- Closes the rear of a 63 mm motor can, holds the rear bearing and positions two brush holders with live brushes.
- Datum: the can's rear face, heights outward; angles from the brush line.
- Can: bore 59 mm, 1.8 deep, with a 4 mm notch at 118°.
- Two M3 × 45 screws on radius 26 mm at 118° and 298° clamp it. Their threads start 30.5 mm in front of the datum.
- Bearing 19 × 6 mm from 14.8 mm, then a 1 mm wave washer pushing with 25 N.
- Commutator: 18 mm diameter, up to 13.8 mm; wire hooks to radius 10.3 mm.
- Brush holders: 8.3 mm square, centred at 9.8 mm, entering radially at 0° and 180°. Each has a lug to one side, held by a 2.2 mm screw from behind at 24.6 mm out and 5.4 mm aside.
- Radial bearing load 13 N; surroundings 60 °C.
- Free space: 36 mm long, 70 mm across.
- 50,000 a year.

Commutator and brushes are live and the sockets are intricate, so an insulating moulding does the work of several parts. Glass-filled PBT stays stiff in the heat of the motor. One slide for each socket forms the radial openings.

A spigot centres the cap in the can, and a lug in the notch fixes the brushes' angle to the magnets. The bearing loads are small, but its position matters, so the seat is bored after moulding to 19.01 mm. That lets the outer ring slide under the wave washer.

The cup is 55 mm across with 2.4 mm walls. A chamber 23.6 mm wide leaves 2.8 mm round the commutator. Each socket has walls of its own and a side pocket for the holder's lug, whose screw pulls it up against the socket's roof.

Scallops in the cup let the long screws sit low, at 6.5 mm. With their washers that leaves about 6.7 mm of thread engaged.

CAD program (build123d, mm):

```python
"""Rear cap."""

import math
from build123d import *

def slope(angle):
    return math.tan(math.radians(angle))


STOCK = 0.4  # left on the diameter of the bearing's seat, for boring
LEAD_IN = 0.3
M3_CLEAR = 3.4
COVER_T = 2.3
GASKET_T = 0.5
JOINT_Z = COVER_T + GASKET_T
HOUSING_H = 19.4
BACK_Z = JOINT_Z + HOUSING_H
CAN_D = 63
CAN_L = 39
CAN_REAR_BORE = 59
NOTCH_W = 4
NOTCH_ANGLE = 270
SHIELD_T = 3
CAN_Z = BACK_Z + SHIELD_T
BEARING_D = 19
BEARING_W = 6
REAR_BEARING_Z = 79
TIE_R, TIE_ANGLES = 26, (90, 270)
WAVE_WASHER_H = 1
CAP_Z = CAN_Z + CAN_L
MOULD_DRAFT, SLIDE_DRAFT = 1, 0.6
CAP_FLANGE_T, CUP_D, CUP_H, CAP_WALL = 3.2, 55, 13.4, 2.4
CAP_SPIGOT_D, CAP_SPIGOT_BORE, CAP_SPIGOT_H, CAP_LEDGE = CAN_REAR_BORE - 0.15, 55.8, 1.6, 0.5
CHAMBER_D, CHAMBER_H = 23.6, 14.4  # round the commutator
CAP_SEAT_D, CAP_SEAT_H = BEARING_D + 0.01, REAR_BEARING_Z + BEARING_W + WAVE_WASHER_H - CAP_Z
SCALLOP_W = 10.6
TIE_SEAT_D = 7.2
TIE_SEAT_H = 6.5
SOCKET_FROM, SOCKET_TO, SOCKET_WALL, SOCKET_PLAY = 14, 27.9, 2.2, 0.1
BRUSH_Z, BRUSH_ANGLE = 74, 152  # the rear cap's x points that way
HOLDER_FROM = 12.5
HOLDER_W = 8.3
HOLDER_CORNER = 2
LUG, LUG_R, LUG_PLAY = (24.6, 5.4), 2.3, 0.3  # beside the brush's channel; a screw draws it against the roof of the socket
LUG_CLEAR_D = 2.4
DOME_H = BRUSH_Z - CAP_Z + HOLDER_W / 2 + CAP_WALL  # of the rear cap, over its sockets


def section(*points, radius=0):
    """Half section (radius, z) of a round piece, to be revolved about z; radius rounds its corners."""
    with BuildSketch(Plane.XZ) as sketch:
        with BuildLine():
            if radius:
                FilletPolyline(*points, radius=radius, close=True)
            else:
                Polyline(*points, close=True)
        make_face()
    return sketch.sketch


def rounded(corners):
    """The face inside corners (x, y, radius)."""
    with BuildSketch() as sketch:
        with BuildLine():
            FilletPolyline(*(c[:2] for c in corners), radius=[c[2] for c in corners], close=True)
        make_face()
    return sketch.sketch


def seat(diameter, depth, lead=LEAD_IN):
    """The room of a flat-bottomed hole from z = 0 along z, with a chamfer at its mouth."""
    with BuildPart() as hole:
        revolve(section((0, 0), (diameter / 2 + lead, 0), (diameter / 2, lead), (diameter / 2, depth), (0, depth)), Axis.Z)
    return hole.part


def holder_section(play=0.0):
    """Across a brush holder's barrel, seen along x."""
    half = HOLDER_W / 2
    narrow = half - HOLDER_W * slope(MOULD_DRAFT)
    with BuildSketch() as barrel:
        with BuildLine():
            corners = [(-half - play, -half), (half + play, -half), (narrow + play, half + play), (-narrow - play, half + play)]
            FilletPolyline(*corners, radius=[0, 0, HOLDER_CORNER, HOLDER_CORNER], close=True)
        make_face()
    return barrel.face()


def socket_room(length):
    """The room for a brush holder in the rear cap, along x from the commutator's chamber, with the pocket for its lug."""
    start = Plane.YZ.offset(HOLDER_FROM - 2).shift_origin((HOLDER_FROM - 2, 0, BRUSH_Z - CAP_Z))
    with BuildPart() as room:
        with BuildSketch(start):
            with Locations((0, -HOLDER_W / 2)):
                RectangleRounded(LUG[1] + LUG_R + LUG_PLAY, HOLDER_W + SOCKET_PLAY, LUG_PLAY, align=Align.MIN)
        extrude(amount=length, taper=-SLIDE_DRAFT)
        split(bisect_by=Plane.YZ.offset(LUG[0] - LUG_R - LUG_PLAY))
        extrude(start * holder_section(SOCKET_PLAY), amount=length, dir=(1, 0, 0), taper=-SLIDE_DRAFT)
    return room.part


def cap_moulding():
    """z = 0 lies on the can; the brush sockets lie along x."""
    lean, cup, roof = slope(MOULD_DRAFT), CUP_D / 2, CUP_H - CAP_WALL
    brush, hub, moulded_seat = BRUSH_Z - CAP_Z, BEARING_D / 2 + CAP_WALL, BEARING_D / 2 - STOCK / 2
    socket_half = HOLDER_W / 2 + SOCKET_WALL
    pocket_from, pocket_w = (v + side * (LUG_R + LUG_PLAY + SOCKET_WALL) for v, side in zip(LUG, (-1, 1)))
    scallops = [Rot(0, 0, a - BRUSH_ANGLE) * Pos(TIE_R, 0) for a in TIE_ANGLES]
    with BuildPart() as room:  # the inside
        revolve(section((0, -CAP_SPIGOT_H), (CAP_SPIGOT_BORE / 2, -CAP_SPIGOT_H), (CAP_SPIGOT_BORE / 2 - 2 * lean, CAP_LEDGE), (cup - CAP_WALL + roof * lean, CAP_LEDGE), (cup - CAP_WALL, roof),
                        (CHAMBER_D / 2 + 4 * lean, roof), (CHAMBER_D / 2, CHAMBER_H), (moulded_seat, CHAMBER_H), (moulded_seat - BEARING_W * lean, CAP_SEAT_H), (0, CAP_SEAT_H),
                        radius=[0, 0, 0, 0, 1, 0.5, 0.5, 0, 0, 0]), Axis.Z)
        for diameter, start in ((SCALLOP_W + 2 * SOCKET_WALL, TIE_SEAT_H - CAP_WALL), (TIE_SEAT_D, CAP_LEDGE)):  # walls round the scallops, and bosses under the tie screws
            with BuildSketch(Plane.XY.offset(start)):
                with Locations(*scallops):
                    Circle(diameter / 2)
            extrude(amount=roof - start, taper=-MOULD_DRAFT, mode=Mode.SUBTRACT)
        with BuildSketch(Plane.XY.offset(brush - socket_half)):  # walls round the sockets
            with PolarLocations(SOCKET_FROM, 2):
                Rectangle(cup, 2 * socket_half, align=(Align.MIN, Align.CENTER))
            with PolarLocations(pocket_from, 2):
                RectangleRounded(cup, pocket_w, 1.8, align=Align.MIN)
        extrude(amount=roof - brush + socket_half, taper=-MOULD_DRAFT, mode=Mode.SUBTRACT)
    with BuildPart() as band:  # over both sockets and their pockets
        with BuildSketch(Plane.XY.offset(CAP_FLANGE_T)):
            end = [(SOCKET_TO, -socket_half - 0.3, 2.5), (SOCKET_TO, pocket_w + 0.3, 1.8), (pocket_from, pocket_w + 0.3, 1.8), (pocket_from, socket_half + 0.3, 1)]
            add(rounded([(side * x, side * y, radius) for side in (1, -1) for x, y, radius in end]))
        extrude(amount=DOME_H - CAP_FLANGE_T, taper=MOULD_DRAFT)
        fillet(band.edges().group_by(Axis.Z)[-1], 1)
    with BuildPart() as cap:
        revolve(section((0, -CAP_SPIGOT_H), (CAP_SPIGOT_D / 2 - LEAD_IN, -CAP_SPIGOT_H), (CAP_SPIGOT_D / 2, LEAD_IN - CAP_SPIGOT_H), (CAP_SPIGOT_D / 2, 0),
                        (CAN_D / 2, 0), (CAN_D / 2 - CAP_FLANGE_T * lean, CAP_FLANGE_T), (cup + (CUP_H - CAP_FLANGE_T) * lean, CAP_FLANGE_T), (cup, CUP_H),
                        (CHAMBER_D / 2 + CAP_WALL + 4 * lean, CUP_H), (CHAMBER_D / 2 + CAP_WALL, DOME_H), (hub + BEARING_W * lean, DOME_H), (hub, CAP_SEAT_H + CAP_WALL), (0, CAP_SEAT_H + CAP_WALL),
                        radius=[0, 0, 0, 0, 0, 0.3, 0.5, 0.5, 0.5, 0.8, 0.5, 1.5, 0]), Axis.Z)
        add(band.part)
        with BuildSketch(Plane.XY.offset(CAP_FLANGE_T)):  # seats of the tie screws
            with Locations(*scallops):
                Circle(TIE_SEAT_D / 2)
        extrude(amount=TIE_SEAT_H - CAP_FLANGE_T, taper=MOULD_DRAFT)
        with BuildSketch(Plane.XY.offset(TIE_SEAT_H)):
            with Locations(*scallops):
                SlotCenterPoint((SCALLOP_W / 2, 0), (0, 0), SCALLOP_W)
        extrude(amount=CUP_H, taper=-MOULD_DRAFT, mode=Mode.SUBTRACT)
        with BuildSketch():  # lug in the can's notch
            with PolarLocations(CAN_D / 2 - 0.2, 1, NOTCH_ANGLE - BRUSH_ANGLE):
                Rectangle(3, NOTCH_W - 0.15, align=(Align.MAX, Align.CENTER))
        extrude(amount=-CAP_SPIGOT_H, taper=MOULD_DRAFT)
        add(room.part, mode=Mode.SUBTRACT)
        with PolarLocations(0, 2):
            add(socket_room(cup), mode=Mode.SUBTRACT)
        with BuildSketch():
            with Locations(*scallops):
                Circle(M3_CLEAR / 2)
        extrude(amount=TIE_SEAT_H, taper=-SLIDE_DRAFT, mode=Mode.SUBTRACT)
        with Locations(*((side * LUG[0], side * LUG[1], DOME_H) for side in (1, -1))):
            Hole(LUG_CLEAR_D / 2, DOME_H - brush)
    return cap.part


with BuildPart() as cap:
    add(cap_moulding())
    with Locations((0, 0, CHAMBER_H)):
        add(seat(CAP_SEAT_D, CAP_SEAT_H - CHAMBER_H), mode=Mode.SUBTRACT)

result = cap.part
```
